Strings of a banjo or mandolin, thick and thin together, are to be pressed down evenly behind a fret by this pad, with up to 100 N and with frets 14 mm apart. It sits under a metal arm 10 mm wide: from the point where the arm's flat underside begins, the flat runs 33.6 mm outward and the strings lie up to 31.5 mm out, while inward the metal curves down toward the strings with a 6 mm radius; the underside falls away from the strings by 2° on each side of its middle. A rib on the arm, 7 mm wide and 0.7 mm high, ends 29.9 mm out; inward it runs 1 mm past the flat, then bends down with a 5 mm radius and runs out into the arm's curve 5.1 mm in; sweat reaches the pad, and 30,000 are needed a year.

Thick strings must sink deeper than thin ones for all of them to be held, so the pad is soft: EPDM of about 60 Shore A, which stands sweat. It is compression-moulded.

It is 3.5 mm thick, which still leaves 2.7 mm of rubber over the rib. The string face is straight and 9.4 mm wide, so it fits between frets 14 mm apart. The pad is 37.9 mm long and ends 32.8 mm out, past the farthest string.

The back copies the arm, with its 2° slopes and the first 58° of the curve, so that the rubber is backed right to its inner end. A groove takes the rib with 0.1 mm to spare at the sides and top and 0.5 mm at the end, which leaves room for adhesive. The edges round the string face have a 0.4 mm radius.

CAD program (OpenSCAD, mm):

```openscad
/*
String pad.

x runs outward along the arm, y up from the strings to the arm, and z across from the middle.
The arm's flat underside begins at x = 6.1, y = 16.1; the throat is the arm's curve inward of that.
*/

$fn = 96;

DRAFT = 2;  // slope of the arm's underside, each way from its middle plane
ARM_UNDER = 16.1;
THROAT_R = 6;
THROAT_TOP = 6.1;

// keys the string pad
RIB_W = 7;
RIB_H = 0.7;
RIB_END = 36;
RIB_BEND = 5.1;
RIB_R = 5;
RIB_ARC = 72;

STRING_PAD_T = 3.5;
STRING_PAD_END = 38.9;
STRING_PAD_ARC = 58;
PAD_EDGE = 0.4;
STRING_PAD_W = 9.4;
GROOVE_PLAY = 0.1;
GROOVE_END_PLAY = 0.5;

eps = 0.01;

face_y = ARM_UNDER - STRING_PAD_T;
half_w = STRING_PAD_W / 2;
throat_end = THROAT_TOP - THROAT_R * sin(STRING_PAD_ARC);

// The rib under the arm, which runs out into the bend; with play, the string pad's groove.
module rib_outline(play = 0, end_play = 0) {
    y = ARM_UNDER - RIB_H - play;
    end = RIB_END + end_play;
    r = RIB_R - play;
    steps = 36;
    run_out = [
        for (i = [0 : steps])
            let (a = RIB_ARC * i / steps)
            [RIB_BEND - r * sin(a), y - r + r * cos(a)]
    ];

    polygon(concat(
        [[end, y]],
        run_out,
        [
            [0, run_out[steps][1]],
            [0, ARM_UNDER + RIB_H],
            [end, ARM_UNDER + RIB_H]
        ]
    ));
}

// Half the pad's cross-section, from the throat's axis out to the drafted back.
module back_section() {
    edge_z = half_w - PAD_EDGE;
    hull() {
        polygon([
            [0, -eps],
            [THROAT_R - eps * tan(DRAFT), -eps],
            [THROAT_R, 0],
            [0, half_w]
        ]);
        translate([THROAT_R + edge_z * tan(DRAFT) - PAD_EDGE / cos(DRAFT), edge_z])
            circle(r = PAD_EDGE);
    }
}

// the back follows the arm's draft
module back() {
    translate([THROAT_TOP, ARM_UNDER - THROAT_R, 0])
        hull() {
            rotate([90, 0, 90])
                linear_extrude(height = STRING_PAD_END - THROAT_TOP + eps)
                    back_section();
            rotate([0, 0, 90])
                rotate_extrude(angle = 90, $fn = 240)
                    back_section();
        }
}

// Upright with a domed top, for the corners of the envelope.
module corner_post() {
    rotate_extrude()
        hull() {
            translate([0, -eps])
                square([PAD_EDGE, half_w - PAD_EDGE + eps]);
            translate([0, half_w - PAD_EDGE])
                intersection() {
                    circle(r = PAD_EDGE);
                    square(PAD_EDGE);
                }
        }
}

module envelope() {
    hull()
        for (x = [throat_end + PAD_EDGE, STRING_PAD_END - PAD_EDGE],
             y = [face_y + PAD_EDGE, ARM_UNDER + 1 - PAD_EDGE])
            translate([x, y, 0])
                corner_post();
}

module half_pad() {
    intersection() {
        back();
        envelope();
    }
}

module pad() {
    difference() {
        union() {
            half_pad();
            mirror([0, 0, 1])
                half_pad();
        }
        linear_extrude(height = RIB_W + 2 * GROOVE_PLAY, center = true)
            rib_outline(GROOVE_PLAY, GROOVE_END_PLAY);
    }
}

pad();
```
